Hold, insulate and close off the rear ends of five contacts in a 400 V panel socket. Panel face is z = 0, rearward negative; angles as seen from the front.

Brass blocks stand 72° apart on a 30.3 mm circle: earth at the bottom, 10 × 10 mm, z = -4 to -21; three phases, 10 × 8 mm, to -16.5; neutral, right of earth, the same but 2.5 mm further forward. M4 screws cross them upward, 3.5 mm from the rear end, heads 6 mm wide and out to 12.45 mm; earth has another 6.3 mm ahead. The lower two live ones lean 22° outward. Cores to 10 mm² enter from behind.

The housing's spigot, 57 mm outside and 52.8 inside, ends at -4, with posts for 2.9 mm screws at radius 25.1, at 90°, 234° and 306°.

Limits: 58 mm hole, 26 mm depth. Plug push 150 N, clearance 5.5, creepage 6.3 mm, glow wire 850 °C. 200,000 yearly.

It carries clamped live metal and the plug's push, so it is glass-filled, flame-retardant PA6. Everything opens to the front or the back, so an open-and-shut injection mould makes it.

A plate 57 mm across and 2.5 mm thick covers the spigot, and a ring 1.5 mm high centres it inside. Three 3.5 mm holes take the screws, which carry about 40 to 70 N each under the push.

Behind the plate stand five towers with walls of about 1.5 mm after draft. Their pockets are 0.3 mm larger than the blocks, which keeps these from turning. The neutral's floor is simply 2.5 mm higher. Each screw lies in a hooded channel ending 12.75 mm out; a 4.5 mm slot passes the driver but neither head nor finger.

The core enters by a 5 mm hole with a funnel. On the live poles a 7 mm shroud also takes the insulation. Collars 5 mm high round the pockets lengthen the creepage path in front. The deepest point is 23 mm behind the panel.

CAD program (CadQuery, mm):

```python
"""Carrier. A disc with a pilot and five collars in front, and behind it five towers, each with a shut hood over its screws and a funnel for the wire."""

from math import hypot, radians, sqrt, tan
import cadquery as cq

DRAFT = 0.5
SLOPE = tan(radians(DRAFT))
LEAN = 0.1  # the draft of a short wall
WALL, EDGE, PLAY = 2.2, 0.6, 0.3
SPIGOT_R = 28.5
SPIGOT_END = -4
PITCH_R, EARTH_AT, POLE_STEP = 30.3 / 2, 270, 72
LIVE = dict(pin=6, screws=1, end=-16.5)
EARTH = dict(pin=8, screws=2, end=-21)
NEUTRAL_LEAD = 2.5  # IEC 60309-2: the same sleeve, seated so that it makes after earth and before the phases
NEUTRAL = dict(LIVE, end=LIVE["end"] + NEUTRAL_LEAD)
SCREW_WAYS = (90, 112, 90, 90, 68)  # the screws of PE, L1, L2, L3 and N are all reached from above
BLOCK, BLOCK_SIDE = 10, 1  # drawn bar, 10 x 8 and 10 x 10
WIRE_D = 4.5
SCREW_SETBACK = 3.5
SCREW_STEP = 6.3
SCREW_L = 8
HEAD_H = 2.2
HEAD_SEAT = WIRE_D / 2 + SCREW_L  # with the terminal open
PLATE_T, PILOT_H, TOWER_WALL, TOWER_END = 2.5, 1.5, 1.6, 2
COLLAR_T, COLLAR_H = 1.2, 5  # lengthen the creepage between the poles
ENTRY_D, SHROUD_D, SHROUD_L = 5, 7, 2.5  # for a core of 10 mm2 and its insulation
HOOD_L, CHANNEL_W, DRIVER_W = 15.5, 6.5, 4.5
POST_AT, POST_CIRCLE, POST_R = (90, 234, 306), 25.1, 3.1
TAPPING_D = 2.9
PLATE_BACK = SPIGOT_END - PLATE_T


def polar(radius, angle, z=0):
    """A place on a circle round the plug's axis, with x pointing outward."""
    return cq.Location((0, 0, 0), (0, 0, 1), angle) * cq.Location((radius, 0, z))


POLES = [
    (pole, cq.Location(polar(PITCH_R, EARTH_AT - k * POLE_STEP).toTuple()[0], (0, 0, 1), way))
    for k, (pole, way) in enumerate(zip((EARTH, LIVE, LIVE, LIVE, NEUTRAL), SCREW_WAYS))
]


def turned(*corners):
    """A solid of revolution about z from corners (radius, z)."""
    return cq.Workplane("XZ").polyline(corners).close().revolve(360, (0, 0, 0), (0, 1, 0))


def drafted(length, width, corner, start, end):
    """A rounded block from one height to another, of the given size at the start, that widens toward the front."""
    spread = (end - start) * SLOPE
    first = cq.Sketch().rect(length, width).vertices().fillet(corner)
    last = cq.Sketch().rect(length + 2 * spread, width + 2 * spread).vertices().fillet(corner + spread)
    return (
        cq.Workplane("XY", origin=(0, 0, start))
        .placeSketch(first, last.moved(cq.Location((0, 0, end - start))))
        .loft()
    )


def block_w(pole):
    return pole["pin"] + 2 * BLOCK_SIDE


def screw_heights(pole):
    return [pole["end"] + SCREW_SETBACK + k * SCREW_STEP for k in range(pole["screws"])]


def trough(pole, start, end, width, corner, floor, top):
    """It runs along a terminal's screws, widens toward the front, and is bevelled round the hindmost screw."""
    keel = screw_heights(pole)[0] - width / sqrt(2)
    bevel = (
        cq.Workplane("YZ")
        .polyline([(0, keel), (SPIGOT_R, keel + SPIGOT_R), (-SPIGOT_R, keel + SPIGOT_R)])
        .close()
        .extrude(SPIGOT_R, both=True)
    )
    return drafted(end - start, width, corner, floor, top).translate(((start + end) / 2, 0, 0)).intersect(bevel)


def terminal_room(pole):
    """Open to the front: the pocket that keys a sleeve's block, the channel for its screws, and a slot that passes the driver but no head."""
    top = SPIGOT_END + COLLAR_H
    return (
        drafted(BLOCK + PLAY, block_w(pole) + PLAY, 2 * LEAN, pole["end"], top)
        .union(trough(pole, 0, HEAD_SEAT + HEAD_H + PLAY, CHANNEL_W, EDGE, pole["end"], top))
        .union(trough(pole, 1, HOOD_L, DRIVER_W, 2 * LEAN, screw_heights(pole)[0] - DRIVER_W / 2, top))
    )


carrier = cq.Workplane("XY")
for pole, place in POLES:
    tower_back = pole["end"] - TOWER_END
    tower = drafted(
        BLOCK + PLAY + 2 * TOWER_WALL, block_w(pole) + PLAY + 2 * TOWER_WALL, TOWER_WALL, PLATE_BACK, tower_back
    )
    hood = trough(pole, 0, HOOD_L - LEAN, CHANNEL_W + 2 * TOWER_WALL, EDGE, tower_back, PLATE_BACK)
    carrier = carrier.union(tower.val().moved(place)).union(hood.val().moved(place))

rear = EARTH["end"] - TOWER_END
carrier = carrier.intersect(
    turned((0, rear), (SPIGOT_R - (PLATE_BACK - rear) * SLOPE, rear), (SPIGOT_R, PLATE_BACK), (0, PLATE_BACK))
)
carrier = carrier.union(cq.Workplane("XY", origin=(0, 0, PLATE_BACK)).circle(SPIGOT_R).extrude(PLATE_T))

pilot_r = SPIGOT_R - WALL - LEAN / 2
pilot = turned(
    (pilot_r - TOWER_WALL, SPIGOT_END),
    (pilot_r, SPIGOT_END),
    (pilot_r, SPIGOT_END + PILOT_H - PLAY),
    (pilot_r - PLAY, SPIGOT_END + PILOT_H),
    (pilot_r - TOWER_WALL, SPIGOT_END + PILOT_H),
)
gap = cq.Workplane("XY").box(2 * POST_R, 2 * POST_R + 1, PILOT_H, centered=(True, True, False))
for angle in POST_AT:
    pilot = pilot.cut(gap.val().moved(polar(POST_CIRCLE, angle, SPIGOT_END)))
carrier = carrier.union(pilot)

for pole, place in POLES:
    end = pole["end"]
    collar_r, collar_top = hypot(BLOCK, block_w(pole)) / 2 + EDGE, SPIGOT_END + COLLAR_H
    back = end - TOWER_END - (0 if pole is EARTH else SHROUD_L)
    collar = turned(
        (collar_r - LEAN, SPIGOT_END),
        (collar_r + COLLAR_T, SPIGOT_END),
        (collar_r + COLLAR_T - LEAN, collar_top),
        (collar_r, collar_top),
    )
    shroud = turned((0, back), (SHROUD_D / 2 + COLLAR_T, back), (SHROUD_D / 2 + COLLAR_T + LEAN, end), (0, end))
    funnel = turned(
        (0, back),
        (SHROUD_D / 2 + LEAN, back),
        (SHROUD_D / 2, end - TOWER_END + PLAY),
        (ENTRY_D / 2, end - 0.8),
        (ENTRY_D / 2, end),
        (0, end),
    )
    carrier = (
        carrier.union(collar.val().moved(place))
        .union(shroud.val().moved(place))
        .cut(funnel.val().moved(place))
        .cut(terminal_room(pole).val().moved(place))
    )

holes = (
    cq.Workplane("XY", origin=(0, 0, PLATE_BACK))
    .pushPoints([polar(POST_CIRCLE, angle).toTuple()[0] for angle in POST_AT])
    .circle(TAPPING_D / 2 + PLAY)
    .extrude(PLATE_T)
)
carrier = carrier.cut(holes)

result = carrier
```
